Inside a machine's vertical ram a 55 mm coupling turns at 1,500 rpm between motor and ball screw, and hands and loose leads must be kept off it. From the ram's back plate the coupling's axis is 37 mm out; the bearing housing below is 110 mm wide, 70 deep and 40 high, with an M5 thread in each side, 37 mm out and 20 above its base. Above that base the coupling spans 93 to 159 mm and the motor's plate begins at 165, while a fixed plate passes 75 mm out as the ram moves, its top edge never more than 95 mm above that base. Sixty are needed a year.

There is little depth here: the coupling reaches 64.5 mm from the back plate, and something passes at 75. Thin sheet fits between. I use 2 mm DC01, laser-cut, bent twice into a U and powder-coated.

The inside is 110.5 mm wide, so the legs go over the housing's sides and one M5 button screw in each holds the guard. At 110 mm, the housing's own width, they wouldn't slip on, since powder takes about 0.2 mm off the inside. At 110.5 mm there is 0.3 mm left to slip them on, and the screws then draw the legs in. The U's back lies 68 to 70 mm out. That leaves 3.5 mm to the coupling and 5 mm to the passing plate.

The housing itself reaches 70 mm, so the back can't run down over it. I cut the back away up to 41 mm above the housing's base, with the last 12 mm of each leg. The legs go on down past the screws. Both screws lie on one line, so only their grip keeps the guard from tilting. Tilted inward, its legs meet the back plate with 0.5 mm left to the coupling. Tilted outward, its back lands on the housing 32 mm from that line. With 1 mm of gap there and 0.25 mm of play in the holes, the guard's top, 142 mm above the screws, has by then gone out 1.25 × 142 / 32 = 5.5 mm, but the plate never comes that high. At the plate's top edge, at most 75 mm above the screws, the guard has gone out 1.25 × 75 / 32 = 2.9 mm of the 5. The guard ends 162 mm above the base, 3 mm under the motor's plate, and stands 3 mm off the back plate. It comes off without disturbing motor or coupling.

The model, in CadQuery:

```python
"""Coupling guard, in the carriage's coordinates: the back plate's face is at y = 1880, the housing's base at z = 1985 and the coupling's axis at x = 0."""

import cadquery as cq

CLEARANCE = {3: 3.4, 4: 4.5, 5: 5.5, 6: 6.6, 8: 9, 10: 11, 12: 13.5, 16: 17.5, 20: 22}
SHEET = 2
BLOCK_H = 45
GIRDER_Y = (2040, 2290)
X_SEAT_Y = GIRDER_Y[0] - 15
SADDLE_Y = (X_SEAT_Y - BLOCK_H - 25, X_SEAT_Y - BLOCK_H)
RISER_T = 30
SPINE_T = 22
SPINE_Y = (SADDLE_Y[0] - RISER_T - BLOCK_H - SPINE_T, SADDLE_Y[0] - RISER_T - BLOCK_H)
RAM_Z = (1352, 2150)
SCREW_Y = SPINE_Y[1] + 37
THRUST_Z = (1985, 2025)

COUPLING_GUARD_HALF = 55.25  # half its inside: the housing's 55, and room for the powder and to slip on

front, back = SPINE_Y[1] + 3, SPINE_Y[1] + 68
bottom, top = THRUST_Z[0] + 8, RAM_Z[1] - 3

inside = (
    cq.Workplane("XY", origin=(0, front, bottom))
    .box(2 * COUPLING_GUARD_HALF, back - front, top - bottom, centered=(True, False, False))
    .edges("|Z and >Y")
    .fillet(SHEET)
)

result = (
    cq.Workplane("XY", origin=(0, front, bottom))
    .box(2 * (COUPLING_GUARD_HALF + SHEET), back + SHEET - front, top - bottom, centered=(True, False, False))
    .edges("|Z and >Y")
    .fillet(2 * SHEET)
    .cut(inside)
    .cut(
        cq.Workplane("XY", origin=(0, back, THRUST_Z[0]))
        .rect(130, 24)
        .extrude(THRUST_Z[1] + 1 - THRUST_Z[0])
    )
    .cut(
        cq.Workplane("YZ", origin=(0, SCREW_Y, sum(THRUST_Z) / 2))
        .circle(CLEARANCE[5] / 2)
        .extrude(COUPLING_GUARD_HALF + 2 * SHEET, both=True)
    )
)
```
